An eyelash curler's upper jaw stands on two posts, and this is the right one, joining pivot to jaw. Sizes are from the pivot centre, in the middle plane.

- **Below:** it meets a handle end 1.0 × 4.9 mm, inner face 1.8 mm to the right, 3.2 mm down a line leaning 5° to the finger side.
- **Pivot:** a pin's tail, 1.5 mm until it is spun over on the outer face, passes through, and its 1.9 mm shoulder bears on the inner face. A lever turns 0.15 mm inside that face.
- **Above:** a straight guide leans 19° to the finger side from a point 16.5 mm right, 2.7 mm to the finger side and 20.3 mm up. An eye with a 2.9 mm hole slides 8 mm on it and must stop with its middle 3.5 mm above that point.
- **Top:** a sleeve of 2.5 mm bore covers the last 8.4 mm, ending 22 mm above the point. Two 1 mm dimples, one on the finger side and one opposite, 2 mm below the top, must lock it.

Load: about 32 N up at the sleeve, or 30 N down at the eye. Yearly need: 500,000.

The sleeve's bore and the sliding eye both call for a round 2.5 mm guide, while the pivot needs a thin flat. One S355 wire gives both: its lower end is swaged to 1 × 4.9 mm, flush with the wire's inner side, so that the lever has a plain face to turn against.

A 1.6 mm hole takes the pin's tail and leaves a rim for its shoulder. Above the cheek the wire bends outward at 3 mm radius, then up into the guide at 10 mm radius.

That upper bend ends 4.1 mm above the given point. The eye's lower rim runs onto it at full opening, so the bend is the stop and no added piece is needed.

A 1 mm cross hole, 2 mm below the top, receives the two dimples.

The post is bent and swaged, and its pivot hole is pierced. The cross hole is drilled, as a 1 mm punch would break in 2.5 mm of steel. The post is then butt welded to the handle, polished and chrome plated. I estimate about 200 MPa in the squeeze and 250 MPa when the tool is forced open, against 355; a sample should confirm both.

CAD program (FreeCAD, mm):

```python
"""Right post."""

import math

import FreeCAD as App
import Part
from FreeCAD import Vector

WIRE = 2.5
FLAT_T, FLAT_W, FLAT_RUN = 0.4 * WIRE, 1.96 * WIRE, 1.2 * WIRE  # a swaged flat and its run-out
LEVER_GAP = 1.3  # room between the lever's flats for the swaging die
SIDE_PLAY = 0.15
LEVER_OUT = LEVER_GAP / 2 + FLAT_T
CHEEK_IN = LEVER_OUT + SIDE_PLAY
FRAME_LEAN = 5
CHEEK_TOP = 2
CHEEK_SEAM = -3.2  # the bender swages only wire ends, so the posts are butt welded to the handle here
NECK_Z, NECK_R = 6.4, 3
FORK_Y, FORK_Z, FORK_R = -2.7, 20.3, 10  # this bend stops the eye at full opening
POST_X, POST_LEN, POST_LEAN = 16.5, 22, 19
TAIL_D = 1.6
STAKE_D, STAKE_AT = 1, 2  # two dimples in each sleeve, below its top
X, Y, Z = Vector(1, 0, 0), Vector(0, 1, 0), Vector(0, 0, 1)
HEAD = App.Rotation(X, POST_LEAN)
UP = HEAD.multVec(Z)


def post_line(end):
    lean = math.radians(FRAME_LEAN)
    cheek = [
        Vector(CHEEK_IN + WIRE / 2, -z * math.sin(lean), z * math.cos(lean))
        for z in (end, NECK_Z)
    ]
    fork = Vector(POST_X, FORK_Y, FORK_Z)
    return [*cheek, fork, fork + UP * POST_LEN], [NECK_R, FORK_R]


def bent_wire(corners, radii, d=WIRE):
    edges = []
    start = corners[0]
    for before, corner, after, radius in zip(corners, corners[1:], corners[2:], radii):
        back = (before - corner).normalize()
        ahead = (after - corner).normalize()
        half = back.getAngle(ahead) / 2
        reach = radius / math.tan(half)
        bend_in, bend_out = corner + back * reach, corner + ahead * reach
        middle = corner + (back + ahead).normalize() * (radius / math.sin(half) - radius)
        edges.append(Part.LineSegment(start, bend_in).toShape())
        edges.append(Part.Arc(bend_in, middle, bend_out).toShape())
        start = bend_out
    edges.append(Part.LineSegment(start, corners[-1]).toShape())
    path = Part.Wire(edges)

    section = Part.Wire(Part.makeCircle(d / 2))
    section.Placement = App.Placement(corners[0], App.Rotation(X, FRAME_LEAN))
    return path.makePipeShell([section], True, False)


def swaged_end(root, length, flush=0):
    """From the round wire at root: the run-out, then a flat, centred or flush with the wire's +x or -x side."""
    shift = flush * (WIRE - FLAT_T) / 2
    left, right = shift - FLAT_T / 2, shift + FLAT_T / 2
    wire_end = Part.Wire(Part.makeCircle(WIRE / 2))
    wire_end.rotate(Vector(), Z, -45)  # the round starts between two corners of the flat
    flat_end = Part.makePolygon([
        Vector(left, -FLAT_W / 2, FLAT_RUN),
        Vector(right, -FLAT_W / 2, FLAT_RUN),
        Vector(right, FLAT_W / 2, FLAT_RUN),
        Vector(left, FLAT_W / 2, FLAT_RUN),
        Vector(left, -FLAT_W / 2, FLAT_RUN),
    ])
    run_out = Part.makeLoft([wire_end, flat_end], True, True)
    flat = Part.makeBox(FLAT_T, FLAT_W, length, Vector(left, -FLAT_W / 2, FLAT_RUN))
    swaged = run_out.fuse(flat)
    swaged.Placement = App.Placement(root, App.Rotation(X, 180 + FRAME_LEAN))
    return swaged


corners, radii = post_line(CHEEK_TOP + FLAT_RUN)

tail_hole = Part.makeCylinder(TAIL_D / 2, CHEEK_IN + WIRE, Vector(), X)
stakes = [
    Part.makeCylinder(STAKE_D / 2, WIRE, corners[-1] - UP * STAKE_AT, HEAD.multVec(Y * side))
    for side in (1, -1)
]

result = (
    bent_wire(corners, radii)
    .fuse(swaged_end(corners[0], CHEEK_TOP - CHEEK_SEAM, flush=-1))
    .cut([tail_hole, *stakes])
)
Part.show(result)
```
